Two rails run fore and aft in the frame of a spray drone. This is the left one. Datum: the middle of its length and section, y aft, z up.

- At y = ±261 it is clamped between an end beam (84 mm wide) and an arm's hinge block. Four M8 screws at ±25 along and ±22 in z press with 72 kN; two 6 mm dowels sit at z = ±24.
- Leads cross it there through 48 x 28 mm openings in the beam, and run along it under cover.
- M5 screws, driven from outboard, hold parts to its inboard face at (y, z) = (94.2, 23.4), (105.0, -23.4), (153.7, 23.4) and (164.5, -23.4).
- A valve hangs below on M4 screws at y = 69 and 123.
- A rotor lifts 350 N, up to 448 mm beyond either root.
- 200 a year, outdoors, among farm chemicals.

The section is constant and the leads want a covered way, so I extrude a hollow profile in 6063-T6, saw it to 606 mm and mill the rest. It is 20 x 70 mm with three chambers.

Bending at the middle is at most 350 N x 0.709 m = 248 N m. The section modulus is about 7700 mm³, which gives 32 MPa.

The clamp load sets the inside. Two 4 mm flanges and two 2 mm webs carry it across: 72 kN / (12 x 84) = 71 MPa. The webs stand at z = ±16, so the 48 x 28 mm windows pass between them and the M8 holes pass outside them. The middle chamber is the cable way.

The M5 heads go through 10.5 mm holes in the outer wall and bear on the inner one, so they don't squeeze the hollow section. The 4 mm lower flange takes the valve's M4 threads. Anodising protects the surface.

The part in build123d (millimetres):

```python
"""Left rail."""

import math
from collections import namedtuple
from build123d import *

SIDES = (-1, 1)  # right, left
PITCH = {3: 0.5, 4: 0.7, 5: 0.8, 6: 1, 8: 1.25}  # ISO 261, coarse
CLEARANCE = {3: 3.4, 4: 4.5, 5: 5.5, 6: 6.6, 8: 9}  # ISO 273, medium
FRAME_SLOPE, FRAME_Y, FRAME_Z = 13, 12, 477
FRAME = Pos(0, FRAME_Y, FRAME_Z) * Rot(X=-FRAME_SLOPE)
RAIL_W = 20
RAIL_H = 70
RAIL_WALL, RAIL_FLANGE, RAIL_WEB_Z = 2, 4, 16  # three chambers, the middle one for the harness
ROOT_Y = 261  # from the middle to the end beams and the arm roots
BEAM_W = 84
CORNER_BOLTS = [(y, z) for y in (-25, 25) for z in (-22, 22)]  # M8, 10.9, at 18 kN: their friction carries the arm's moment
CORNER_DOWELS = (-24, 24)
DOWEL_D = 6
CABLE_WINDOW = (48, 28)  # through the rails and the beams' ends
RAIL_L = 2 * ROOT_Y + BEAM_W
MID_Y = 109
MID_PORT_Z = 24
VALVE_Y, VALVE_SCREWS = 96, (-27, 27)
BATTERY_Y = 167
Bore = namedtuple("Bore", "at along d depth kind", defaults=["drill"])  # kinds: drill, ream, bore, pocket, tap, tap through


def tan(degrees):
    return math.tan(math.radians(degrees))


def point(frame, *at):
    """A point of that frame, in the frame's parent."""
    return (frame * Pos(*at)).position


def holes(bores):
    """Cuts these holes into the open part. A blind thread has its core drilled three pitches deeper."""
    cutters = []
    for b in bores:
        mouth = Plane(Vector(b.at), z_dir=Vector(b.along))
        cutters.append(Solid.make_cylinder(b.d / 2, b.depth, mouth))
        if b.kind == "tap":
            cutters.append(Solid.make_cylinder((b.d - PITCH[b.d]) / 2, 3 * PITCH[b.d], mouth.offset(b.depth)))
    for cutter in cutters:
        add(cutter, mode=Mode.SUBTRACT)


def outline(corners, plane=Plane.XY):
    """A face through corners (u, v), or (u, v, radius) where they are rounded."""
    face = Face(Wire.make_polygon([c[:2] for c in corners]))
    for u, v, radius in (c for c in corners if len(c) == 3):
        face = face.fillet_2d(radius, [min(face.vertices(), key=lambda p: math.hypot(p.X - u, p.Y - v))])
    return plane * (face if face.normal_at().Z > 0 else -face)


ABOVE = (0, 0, 1)


def rail_screws(y):
    """Two screws through a rail, one above the other: their places in the product's y and z."""
    middle = FRAME_Z - (y - FRAME_Y) * tan(FRAME_SLOPE)
    return [(y, middle + z) for z in (-MID_PORT_Z, MID_PORT_Z)]


def rail_section():
    """The outline, and the three chambers."""
    x, z, web = RAIL_W / 2 - RAIL_WALL, RAIL_H / 2 - RAIL_FLANGE, RAIL_WALL / 2
    box = lambda w, z0, z1, r: [(-w, z0, r), (w, z0, r), (w, z1, r), (-w, z1, r)]
    return box(RAIL_W / 2, -RAIL_H / 2, RAIL_H / 2, 1.5), [box(x, -z, -RAIL_WEB_Z - web, 1), box(x, web - RAIL_WEB_Z, RAIL_WEB_Z - web, 1), box(x, RAIL_WEB_Z + web, z, 1)]


def rail_holes(side):
    """The screws of the middle beam and the guides bear on the inner wall; their heads pass the outer one."""
    face, inward = side * RAIL_W / 2, (-side, 0, 0)
    inner = [point(FRAME.inverse(), face, y, z) for y, z in rail_screws(MID_Y) + rail_screws(BATTERY_Y)]
    return [*[Bore((face, end * ROOT_Y + y, z), inward, CLEARANCE[8], RAIL_W) for end in SIDES for y, z in CORNER_BOLTS],
            *[Bore((face, end * ROOT_Y, z), inward, DOWEL_D + 0.03, RAIL_W, "ream") for end in SIDES for z in CORNER_DOWELS],
            *[Bore(at, inward, d, depth) for at in inner for d, depth in ((10.5, RAIL_WALL + 1), (CLEARANCE[5], RAIL_W))],
            *[Bore((0, VALVE_Y + y, -RAIL_H / 2), ABOVE, 4, RAIL_FLANGE, "tap through") for y in VALVE_SCREWS]]


side = 1

outside, chambers = rail_section()
with BuildPart() as rail:
    extrude(outline(outside, Plane.XZ), RAIL_L / 2, both=True)
    for chamber in chambers:
        extrude(outline(chamber, Plane.XZ), RAIL_L / 2, both=True, mode=Mode.SUBTRACT)
    with BuildSketch(Plane.YZ):
        with Locations((-ROOT_Y, 0), (ROOT_Y, 0)):
            RectangleRounded(*CABLE_WINDOW, 8)
    extrude(amount=RAIL_W, both=True, mode=Mode.SUBTRACT)
    holes(rail_holes(side))

result = rail.part
```
